Close and locate a ball bearing in the side plate of a robot column. The bearing, 32 mm outside and 9 wide, sits in a 31.99 mm bore. Measure from the plate's outer face: the bearing's outer face lies 3.5 mm below it. Nothing else holds the outer ring outward, and we allow for 600 N of side thrust on it.

The inner ring turns with a pin, whose 20 mm head or end washer fills those 3.5 mm up to the plate's face. It must never touch your piece. The inner ring itself is 20.4 mm across.

Four M3 threads wait in the plate, on a 41 mm circle at 0, 90, 180 and 270 degrees. The plate's edge comes as near as 32 mm to the axis. People's hands pass here, so nothing should catch. We build 20 a year.

Only the outer ring may be touched, so the cover gets a spigot with a hollow middle. The spigot is 31.9 mm across for the 31.99 mm bore. It reaches 3.35 mm deep, which leaves 0.15 mm of end play at the ring. A relief 26 mm across and 4 mm deep clears the pin's head by 0.65 mm and leaves a floor of 3.35 mm.

The flange is 50 mm in diameter and 4 thick: wide enough for the 41 mm screw circle, and 7 mm inside the plate's nearest edge. Four countersunk M3 screws lie flush, and the rim has a 0.5 mm chamfer, so a sleeve doesn't catch. They share 600 N at 150 N each.

It is all round but for the screw holes, so it is turned from 6061-T6 bar and then drilled.

The model, in FreeCAD:

```python
"""Column cover."""

import math
import FreeCAD as App
import Part
from FreeCAD import Vector

CLEARANCE = {3: 3.4, 4: 4.5, 5: 5.5, 6: 6.6, 8: 9}
SINK = {3: 6.8, 4: 9, 5: 11.3}  # countersinks
LEAD_IN = 0.5
FORK_SPIGOT = 3.5
END_PLAY = 0.15
COVER_T = 4
SPIGOT_D = 31.9
COVER_RELIEF_D = 26
PIVOT_RELIEF = 4
COLUMN_COVER = (50, FORK_SPIGOT, 41, (0, 90, 180, 270), PIVOT_RELIEF)


def polar(d, angles):
    return [(d / 2 * math.cos(math.radians(a)), d / 2 * math.sin(math.radians(a))) for a in angles]


def cover_holes(cover):
    return polar(cover[2], cover[3])


def ends(shape, low, high):
    """The round edges at the lowest and the highest level."""
    return [e for e in shape.Edges
            if isinstance(e.Curve, Part.Circle)
            and min(abs(e.CenterOfMass.z - low), abs(e.CenterOfMass.z - high)) < 0.001]


def sunk(d, depth):
    """A countersunk clearance hole from z = 0 down."""
    sink_h = (SINK[d] - CLEARANCE[d]) / 2
    hole = Part.makeCylinder(CLEARANCE[d] / 2, depth, Vector(0, 0, -depth))
    cone = Part.makeCone(CLEARANCE[d] / 2, SINK[d] / 2, sink_h, Vector(0, 0, -sink_h))
    return hole.fuse(cone).removeSplitter()


sizes = COLUMN_COVER

d, spigot = sizes[0], sizes[1] - END_PLAY
cover = Part.makeCylinder(d / 2, COVER_T)
cover = cover.fuse(Part.makeCylinder(SPIGOT_D / 2, spigot, Vector(0, 0, -spigot))).removeSplitter()
cover = cover.makeChamfer(LEAD_IN, ends(cover, -spigot, COVER_T))
# clears the inner ring, and a pin's head or washer
cover = cover.cut(Part.makeCylinder(COVER_RELIEF_D / 2, sizes[4], Vector(0, 0, -spigot)))
for x, y in cover_holes(sizes):
    cover = cover.cut(sunk(3, COVER_T).translated(Vector(x, y, COVER_T)))

result = cover.removeSplitter()
Part.show(result)
```
